- A bracket at the lower end of a lifter's outer arm. It carries the hand valve that shuts off one suction pad.
- Datum: the axis of the arm, an upright 60 mm square steel tube. The bracket is welded to the arm's side face, 30 mm out.
- Valve: its base is 40 mm along the bracket by 44 mm across, centred 55 mm from the datum, and lies level on top. Two M3 x 8 screws pass through the 5 mm base at (-14, -16) and (+14, +16) mm from its centre.
- Below: a 10 mm plate is welded under the arm's end and runs on under the bracket.
- Load: a hand on the valve's lever. When parked, the lifter's weight goes down through the arm.
- Indoors, painted; 400 a year.

The valve needs a flat, level seat beside the arm and little strength. A stub of 60 x 60 x 3 mm square tube in S355 gives that with two saw cuts. Being as wide as the arm, it lines up with the arm's sides, and the weld fills the gaps over the arm's rounded corners.

Its length is 50 mm, from 30 to 80 mm out. The valve's base covers 35 to 75 mm, so 5 mm stays free at each end and the base clears the arm.

The two M3 holes are tapped through the top wall. After the 5 mm base, 3 mm of an M3 x 8 screw is left, which matches the wall: six turns of thread. They are tapped after welding, so that heat and spatter don't spoil them.

The part in CadQuery (millimetres):

```python
"""Foot."""

import cadquery as cq

TUBE = 60
SMALL_BOX = (TUBE, TUBE, 3, 6)
FOOT_L, VALVE_X = 50, 55
VALVE_SCREWS = [(-14, -16), (14, 16)]


def box_section(width, height, wall, radius, length, plane):
    outer = plane.rect(width, height).extrude(length).edges("|X").fillet(radius)
    inner = (
        plane.rect(width - 2 * wall, height - 2 * wall)
        .extrude(length)
        .edges("|X")
        .fillet(radius - wall)
    )
    return outer.cut(inner)


foot = box_section(*SMALL_BOX, FOOT_L, cq.Workplane("YZ", origin=(TUBE / 2, 0, 0)))
foot = (
    foot.copyWorkplane(cq.Workplane("XY", origin=(VALVE_X, 0, TUBE / 2)))
    .pushPoints(VALVE_SCREWS)
    .hole(3, SMALL_BOX[2])
)

result = foot
```
